Mains parts stand inside the lifting column of a rotary evaporator. When the column's cover rises, fingers must not reach them from the front or the sides. Heights are from the base's deck, depths from the cover's front face, widths from the centre.

- The cover's foot travels from 2 to 157 mm high. Inside, it is free from 2.5 mm depth and out to ±71.8 mm, with its front corners cut off at 45° from ±66 mm.
- The lift's carriage plate is ±65 mm wide, at 2.5 to 8.5 mm depth. Its lower edge comes down to 159 mm.
- An earthed steel chassis closes the back at 113 mm depth. Its sides' outer faces are at ±67.5 mm, with a screw hole in each at 99 mm depth, 47 mm high.
- On the left, a rope pulley and its cheeks reach out to 71 mm, at 25 to 60 mm depth and up to 29 mm high.
- A moving cable needs an anchor on the left, 246 mm high at 79.5 mm depth.
- The deck has two M4 threads for the guard, at ±45 mm and 6 mm in front of the cover's front face.
- Yearly need: 3,000.

There is little room between the moving cover and the chassis, so the guard is a U of 1.5 mm sheet. Galvanised steel needs no paint and joins the earthed chassis through its side screws. Laser cutting and bending suit 3,000 a year, with inside radii equal to the thickness.

Its sides lap the chassis and stand at ±69 mm. That leaves 1.6 mm to the cover's front corners, 2.8 mm to its sides and 2.5 mm to the carriage plate inside.

The front wall ends 156 mm above the deck. This is 1 mm below the cover's foot at its highest and 3 mm below the carriage plate at its lowest. The sides clear the carriage, so they go on to 257 mm, and the left one carries the cable's anchor.

The foot is bent forward, so its two screws sit in front of the cover and can be reached. At its lowest, the cover stays 0.5 mm above the 1.5 mm flange.

A cut-out in the left side clears the pulley and its cheeks.

CAD program (build123d, mm):

```python
"""Guard. The base's deck is at z = 48 and the cover's front face at y = 87; y runs toward the back."""

from math import radians, tan
from build123d import *

UP = (0, 0, 1)
CUT = Mode.SUBTRACT


def slope(length, angle):
    return length * tan(radians(angle))


def grid(xs, ys):
    return [(x, y) for x in xs for y in ys]


def facing(point, way):
    return Plane(origin=point, z_dir=way).location


DECK = 48
ROPE_Z = 31
PULLEY_R = 22
PULLEY_Z = ROPE_Z + PULLEY_R
CHASSIS_X = 67.5
CHASSIS_Y = 200
CHASSIS_T = 1.5
GUARD_Y = 93
GUARD_TOP = 204
GUARD_SIDE = 305
GUARD_SCREWS = grid((-45, 45), (81,))
SIDE_SCREW = (186, 95)
GUARD_X = CHASSIS_X + CHASSIS_T
LOOP_CLIP = (166.5, 294)


def outline(points):
    """A face through points: (x, y, R) rounds that corner, (x, y, xm, ym) arrives by an arc through (xm, ym)."""
    with BuildSketch(mode=Mode.PRIVATE) as sketch:
        with BuildLine():
            for a, b in zip(points, points[1:] + points[:1]):
                ThreePointArc(a[:2], b[2:], b[:2]) if len(b) == 4 else Line(a[:2], b[:2])
        make_face()
        for x, y, radius in (p for p in points if len(p) == 3):
            fillet(sketch.vertices().sort_by_distance((x, y, 0))[0], radius)
    face = sketch.sketch.face()
    return face if face.normal_at().Z > 0 else -face


def rect(x0, x1, y0, y1, *radius):
    return [(x0, y0, *radius), (x1, y0, *radius), (x1, y1, *radius), (x0, y1, *radius)]


def prism(shape, z0, z1, taper=0, plane=Plane.XY, mode=Mode.ADD):
    face = plane.offset(z0) * (outline(shape) if isinstance(shape, list) else shape)
    extrude(face if z1 > z0 else -face, abs(z1 - z0), taper=taper, mode=mode)


def posts(points, d, z0, z1, taper=0, plane=Plane.XY, mode=Mode.ADD):
    """Round bosses of diameter d at z0, narrowing by their draft toward z1."""
    h = abs(z1 - z0)
    post = Solid.make_cone(d / 2, d / 2 - slope(h, taper), h) if taper else Solid.make_cylinder(d / 2, h)
    add([facing(plane.from_local_coords((x, y, z0)), plane.z_dir * (z1 - z0)) * post for x, y in points], mode=mode)


def bores(points, d, z0, z1, taper=0, plane=Plane.XY):
    posts(points, d, z0, z1, taper, plane, CUT)


def strip(path, t, radii):
    """The section of a bent sheet: it lies to the left of its path, with these inside radii."""
    points, near, far = [Vector(*p) for p in path], [], []
    ways = [(b - a).normalized() for a, b in zip(points, points[1:])]
    for p, a, b, r in zip(points, ways[:1] + ways, ways + ways[-1:], [0, *radii, 0]):
        q, left = p + Vector(UP).cross(a + b) * t / (1 + a.dot(b)), a.cross(b).Z > 0
        near.append((p.X, p.Y, r + t * left) if r else (p.X, p.Y))
        far.append((q.X, q.Y, r + t * (not left)) if r else (q.X, q.Y))
    return near + far[::-1]


x, t = GUARD_X, CHASSIS_T
with BuildPart() as guard:
    prism(strip([(-x, CHASSIS_Y), (-x, GUARD_Y), (x, GUARD_Y), (x, CHASSIS_Y)], t, [t, t]), DECK + 5, GUARD_SIDE)
    prism(strip([(74, DECK), (GUARD_Y + t, DECK), (GUARD_Y + t, DECK + 10)], t, [t]), -56, 56, plane=Plane.YZ)
    prism(rect(-x, x, GUARD_Y, GUARD_Y + 8), GUARD_TOP, GUARD_SIDE, mode=CUT)  # the carriage comes down here
    prism(rect(108, 150, DECK, PULLEY_Z + PULLEY_R + 4, 2), -x, t - x, plane=Plane.YZ, mode=CUT)  # round the hoist rope's pulley
    bores(GUARD_SCREWS, 4.5, DECK, DECK + t)
    bores([SIDE_SCREW], 4, -x, x, plane=Plane.YZ)
    bores([LOOP_CLIP], 4, -x, t - x, plane=Plane.YZ)

result = guard.part
```
